A 69 kg tracked robot needs a hull floor that carries its electric units and battery cradle and survives the whole weight landing on one stone in wet rubble. With x from the middle and y rearward from the front axle, it closes two side walls, 240 mm over their outsides and flat from y = -78 to 648, with M5 threads at x = ±115, y = -55, 85, 240, 360, 480 and 630, and the tail's M5 threads at x = ±85, y = 641; feet for M4 stand at y = 130 (x = ±43), 200 (±24), 485 (±71), 594 (-80, -8, 7, 89), ±14 (12), and 245 and 377 (±70, cradle). The cradle's floor is 8 mm above it, the ground 45 mm below its upper face with 35 mm debris passing between, and one is needed a year.

Grounding sets the thickness. The screw rows are 230 mm apart, and I let a strip as wide as that carry 677 N in its middle. With the robot at rest on the stone, the stress in 3 mm sheet is 677 × 230 / 4 / (230 × 3² / 6) = 113 MPa, well under the yield of 6061-T6, about 240 MPa, and the sheet gives about 5 mm. A landing at least doubles the load, even without a drop: that makes 226 MPa, only just under the yield, and about 10 mm. A drop of just 5 mm makes the load 1 + √(1 + 2 × 5 / 5) = 2.73 times the weight and the stress 308 MPa, so 3 mm sheet stays bent. The sheet is therefore 4 mm thick: the doubled load makes 127 MPa and about 4 mm, and the 5 mm drop about 220 MPa and 7 mm. After a drop of more than about 7 mm it too stays bent. The cradle's floor isn't struck, as the cradle stands on the sheet and rises with it: at its feet, 45 mm inside the screw rows, the sheet gives 3 × 45 / 230 - 4 × (45 / 230)³ = 0.56 of what it gives in the middle, so the 8 mm gap closes by only about 2 mm under the doubled load and 3 mm in the 5 mm drop.

The flat blank, 240 × 726 mm, is cut by laser, and the stud holes are drilled. The sixteen M4 places are 4 mm holes for self-clinching studs, whose heads end flush, so nothing there catches on debris. The M5 holes are 5.5 mm. With 2.75 mm button heads below the sheet, about 38 mm stays free over the ground.

Four 7 mm holes near the sides let water out. The corners are rounded to 2 mm.

The part in build123d (millimetres):

```python
"""Belly."""

from functools import cache
from build123d import *

CLEAR = {2.5: 2.9, 3: 3.4, 4: 4.5, 5: 5.5, 6: 6.6, 8: 9, 10: 11}  # clearance holes, ISO 273
HULL_HALF, SIDE_T = 120, 10
NOSE_Y = 118
BEVEL = 40
TRACK_PITCH = 38
WHEELBASE = 15 * TRACK_PITCH
HULL_FRONT, HULL_REAR = BEVEL - NOSE_Y, WHEELBASE + NOSE_Y - BEVEL  # ends of the flat top and bottom
EDGE_X = HULL_HALF - SIDE_T / 2  # screws into the side plates' edges
EDGE_Y = (-55, 15, 85, 240, 360, 480, 630)
BELLY_Y = EDGE_Y[:1] + EDGE_Y[2:]
NOSE_LIP = 14
TAIL_SCREW_X, DRAIN, DRAINS = 85, 7, ((95, 245), (100, 628))  # drain holes on each side of the belly
BELLY_T = 4  # 3 mm would stay bent after a 5 mm drop onto a stone
WALL_T = 2
WALL_FOOT = 20
PACK_Y = 311
PACK_FEET = (140, 132)
BELLY_UNITS = {"Flipper driver": (74, 52, 17, 0, 130), "Inertial unit": (36, 30, 12, 0, 200), "Track driver": (130, 56, 25, 0, 485),
               "Contactor": (60, 44, 58, -44, 594), "Fuse box": (70, 44, 36, 48, 594)}
UNIT_EAR = 6  # from a unit's case to its screws
ANGLE_SENSOR_PITCH = 28
DOWN = (Align.CENTER, Align.CENTER, Align.MAX)


def grid(across, along, z=0):
    return [Pos(i * across / 2, j * along / 2, z) for i in ((-1, 1) if across else (0,)) for j in ((-1, 1) if along else (0,))]


def drilled(spots, d, depth):
    with Locations(list(spots)):
        Cylinder(d / 2, depth, align=DOWN, mode=Mode.SUBTRACT)


def tail_screws(z):
    return [Pos(0, HULL_REAR - NOSE_LIP / 2) * p for p in grid(2 * TAIL_SCREW_X, 0, z)]


def unit_screws(length, width, height, x, y, z=0):
    return [Pos(x, y) * p for p in grid(length + 2 * UNIT_EAR, 0, z)]


def edge_screws(stations, z):
    return [Pos(x, y, z) for x in (-EDGE_X, EDGE_X) for y in stations]


SENSOR_STAND = Pos(-WALL_T / 2, 0) * Rot(Z=-90)


def stand_feet(z):
    return [Pos(0, WALL_FOOT - 7) * p for p in grid(ANGLE_SENSOR_PITCH, 0, z)]


def belly_studs(z=0):
    """For the electric units and the sensor stand, and for the battery cradle."""
    return [p for unit in BELLY_UNITS.values() for p in unit_screws(*unit, z)] + [SENSOR_STAND * p for p in stand_feet(z)], [Pos(0, PACK_Y) * p for p in grid(*PACK_FEET, z)]


@cache
def make_belly():
    """Flush studs leave its underside smooth. The origin is under the front axle.."""
    with BuildPart() as belly:
        with BuildSketch():
            with Locations((0, WHEELBASE / 2)):
                RectangleRounded(2 * HULL_HALF, HULL_REAR - HULL_FRONT, 2)
        extrude(amount=BELLY_T)
        drilled(edge_screws(BELLY_Y, BELLY_T) + tail_screws(BELLY_T), CLEAR[5], BELLY_T)
        drilled([Pos(s * x, y, BELLY_T) for x, y in DRAINS for s in (-1, 1)], DRAIN, BELLY_T)
        drilled(sum(belly_studs(BELLY_T), []), 4, BELLY_T)
    return belly.part


result = make_belly()
```
